A shaft in a robot's wrist runs in two taper roller bearings that must have no end play. This part pushes on the outer ring of one of them, is adjusted by feel at assembly, and then stays put for life.

From the housing's joint face inward:
- The bore is 35 mm, with a 0.8 mm chamfer, and has an M36 x 1.5 thread in its first 7 mm. The bearing passes through that thread.
- The outer ring's back lies at 7 mm; its face runs from 26 to 35 mm across. The inner ring and cage turn just behind it.
- A gear hub, 22 mm across, turns with the shaft and reaches 4 mm in.
- A gear turns 2 mm outside the joint face.
- Thrust: 3 kN at peak.
- 3,000 a year, two in each robot.

Adjustment by feel asks for a threaded ring, turned from 42CrMo4 bar. It is 7 mm long and ends flush with the joint face: 5 mm of M36 x 1.5 thread, then a plain 2 mm nose.

The nose is 34 mm outside and 28 inside, so it bears only on the outer ring and leaves room for the turning cage. The bore is 23 mm, which gives the 22 mm hub 0.5 mm all round.

Because the bearing passes the thread, only 0.5 mm of thread height is left in the housing. Less the chamfers, 2.5 turns carry: 3,000 / (π x 35.5 x 0.5 x 2.5) = 22 MPa, which is low for steel in iron.

A hexagon would reach toward the gear outside, so four blind holes, 3 mm across and 3 deep on a 29 mm circle, take a pin spanner. Thread locker holds the setting.

The model, in OpenSCAD:

```openscad
// Preload ring, drawn along z. The housing's joint face lies at z = -159, and inward is +z.

$fn = 96;

FOREARM_LENGTH = 795;
LEAD = 0.5;
eps = 0.01;

JOINT_X = 636;
WRIST_JOINT = JOINT_X - FOREARM_LENGTH;
RING_THREAD = 36;
RING_WIDTH = 5;
RING_NOSE = 2;
NOSE_DIAMETER = 34;
BORE_DIAMETER = 23;
RECESS_DIAMETER = 28;
PIN_CIRCLE = 29;
PIN_HOLE = 3;
PIN_DEPTH = 3;

module half_section() {
    thread = RING_THREAD / 2;
    nose = NOSE_DIAMETER / 2;
    bore = BORE_DIAMETER / 2;
    recess = RECESS_DIAMETER / 2;
    shoulder = RING_WIDTH;
    end = RING_WIDTH + RING_NOSE;

    polygon([
        // outside
        [thread - LEAD, 0], [thread, LEAD],
        [thread, shoulder - LEAD], [thread - LEAD, shoulder],
        [nose, shoulder],
        [nose, end - LEAD], [nose - LEAD, end],
        // inside
        [recess + LEAD, end], [recess, end - LEAD],
        [recess, shoulder],
        [bore + LEAD, shoulder], [bore, shoulder - LEAD],
        [bore, LEAD], [bore + LEAD, 0]
    ]);
}

module pin_holes() {
    for (angle = [0 : 90 : 270])
        rotate([0, 0, angle])
            translate([PIN_CIRCLE / 2, 0, -eps])
                cylinder(d = PIN_HOLE, h = PIN_DEPTH + eps);
}

// a pin spanner sets it to the bearings' running torque, and thread locker keeps it there
module preload_ring() {
    difference() {
        rotate_extrude() half_section();
        pin_holes();
    }
}

translate([0, 0, WRIST_JOINT]) preload_ring();
```
